- The rigid foot of a running robot, between ankle and shoe. Datum: the ankle axis; X forward, Z up.
- Shank: 26 mm wide at the ankle, with 1.1 mm for washer and play on each side.
- Ankle axle: a 10 mm end on one side, a 15 mm head on the other.
- Drive rod: 8 mm pin at X -34.5, Z 6.1, on the side toward the other leg. Rod force up to 2.2 kN.
- A tail under the shank, 40 mm long with a 6 mm tip radius, must be stopped 2° beyond -50° and +30° by two cross pins, 6 x 40. It tapers from a 15 mm radius round the ankle, and at 0° it leans 9° back from straight down. Plus is toes down.
- Cushion and tread, 17 mm together, are bonded underneath; the ground is at Z -70. The shoe's upper is held by M3 at X 62 and 138, and at X -55, 7 mm either side.
- Landing 1.39 kN; ankle torque up to 59 N m.
- 100 a year, half of them left feet.

I mill it in one piece from 7075: a 4 mm plate, 239 x 70 mm, with two upright cheeks 8 mm thick. They stand 28.2 mm apart for the shank and its washers.

The cheeks are also the ribs. They taper into the plate at about X 122, so only the toe relies on the plate alone. With 59 N m at the ankle, a load 150 mm ahead is 393 N. Near X 112, where the ribs stand only 2 mm high, that gives about 84 MPa.

The rod is on the inner side, which would make a left and a right foot. I give both cheeks a lever eye, and one piece serves both. The axle holes are 10 mm in one cheek and 15 in the other, so the axle goes in from one side.

Both stop pins cross both cheeks, 35.8 mm from the ankle, and are held at each end. A window through the cheeks takes out weight between ankle and plate. The M3 threads go right through the plate.

The part in OpenSCAD (millimetres):

```openscad
// Foot. Both cheeks have a lever eye, so one piece serves left and right.

$fn = 96;
eps = 0.01;

SEAT_PRESS = 0.02;
END_PLAY = 0.1;
SOLE_DROP = 70;
ANKLE_RANGE = [-50, 30];
OVERRUN = 2;  // from the end of a range to its stop
WASHER = 1;
HUB_GAP = WASHER + END_PLAY;
SHANK_HALF = 13;
ANKLE_HUB = 15;
ANKLE_CRANK = 35;
ANKLE_LEVER = 170;
ROD_PIN = 8;
ROD_THICK = 8;
ROD_EYE = 10;
ANKLE_AXLE = 12;
// the shank's tail: length, angle, tip radius
ANKLE_TAIL = [40, 261, 6];
// the pins that it meets: diameter, length, how far along it
ANKLE_STOP = [6, 40, 31];
// the round ends of the foot's plate: x of the centre, radius
HEEL = [-38, 32];
TOE = [134, 35];
FOOT_PLATE = 4;
MIDSOLE_THICK = 14;
SOLE_THICK = 3;
FOOT_WIDE = 2 * TOE[1];
FOOT_TOP = SOLE_THICK + MIDSOLE_THICK + FOOT_PLATE - SOLE_DROP;
CHEEK_WINDOW = [[-27, -35, 9], [8, -35, 9], [-2, -29, 9], [-27, -22, 9]];
INSTEP_SCREWS = [[62, 0], [138, 0]];
HEEL_SCREWS = [[-55, 7], [-55, -7]];

function polar(radius, angle, centre = [0, 0]) =
    centre + radius * [cos(angle), sin(angle)];

// A point on a line that passes the origin at the distance `out` and faces toward `angle`; along runs clockwise.
function slant(angle, out, along) = polar(along, angle - 90, polar(out, angle));

// From a tapered lever's centre line to the way that its flank faces.
function flank_angle(hub, tip, length) = acos((hub - tip) / length);

function positive_angle(angle) = (angle % 360 + 360) % 360;

// The way that the tangent from circle a to circle b faces.
function tangent_angle(a, b) =
    atan2(b[1] - a[1], b[0] - a[0])
    - acos((a[2] - b[2]) / norm([b[0] - a[0], b[1] - a[1]]));

// The outline that runs anticlockwise round [x, y, radius] circles on their tangents; a negative radius is a hollow.
function belt(circles) =
    let (n = len(circles))
    [for (i = [0 : n - 1])
        let (
            c = circles[i],
            start = tangent_angle(circles[(i + n - 1) % n], c),
            end = tangent_angle(c, circles[(i + 1) % n]),
            turn = c[2] > 0 ? positive_angle(end - start) : -positive_angle(start - end),
            steps = max(1, ceil(abs(turn) / 360 * $fn))
        )
        for (k = [0 : steps])
            polar(c[2], start + turn * k / steps, [c[0], c[1]])];

ANKLE_PIN = polar(ANKLE_CRANK, ANKLE_LEVER);

// Where the two pins cross the foot.
ankle_stops = [
    for (stop = [[1, ANKLE_RANGE[1]], [-1, ANKLE_RANGE[0]]])
        let (side = stop[0], end = stop[1])
        slant(
            ANKLE_TAIL[1] + end
                + side * (OVERRUN + flank_angle(ANKLE_HUB, ANKLE_TAIL[2], ANKLE_TAIL[0])),
            ANKLE_HUB + ANKLE_STOP[0] / 2,
            side * ANKLE_STOP[2]
        )
];

cheek = [
    [0, 0, ANKLE_HUB],
    [ANKLE_PIN[0], ANKLE_PIN[1], ROD_EYE],
    [-54, FOOT_TOP + 9, -9],
    [-56, FOOT_TOP - 1.5, 1.5],
    [124, FOOT_TOP - 2, 1.5],
    [58, 4, -38]
];

module footprint() {
    hull()
        for (end = [HEEL, TOE])
            translate([end[0], 0])
                circle(r = end[1]);
}

// Holes from the foot's +Y side; points are [x, z].
module drill_side(points, diameter, depth) {
    for (p = points)
        translate([p[0], FOOT_WIDE / 2, p[1]])
            rotate([90, 0, 0])
                cylinder(d = diameter, h = depth);
}

difference() {
    union() {
        translate([0, 0, FOOT_TOP - FOOT_PLATE])
            linear_extrude(FOOT_PLATE)
                footprint();
        for (side = [1, -1])
            translate([0, side * (SHANK_HALF + HUB_GAP + ROD_THICK / 2), 0])
                rotate([90, 0, 0])
                    linear_extrude(ROD_THICK, center = true)
                        polygon(belt(cheek));
    }
    rotate([90, 0, 0])
        linear_extrude(2 * FOOT_WIDE, center = true)
            polygon(belt(CHEEK_WINDOW));
    drill_side(ankle_stops, ANKLE_STOP[0] - SEAT_PRESS, FOOT_WIDE);
    drill_side([ANKLE_PIN], ROD_PIN, FOOT_WIDE);
    drill_side([[0, 0]], ANKLE_AXLE - 2, FOOT_WIDE);
    drill_side([[0, 0]], ANKLE_AXLE + 3, FOOT_WIDE / 2);
    for (p = concat(INSTEP_SCREWS, HEEL_SCREWS))
        translate([p[0], p[1], FOOT_TOP - FOOT_PLATE - eps])
            cylinder(d = 3, h = FOOT_PLATE + 2 * eps);
}
```
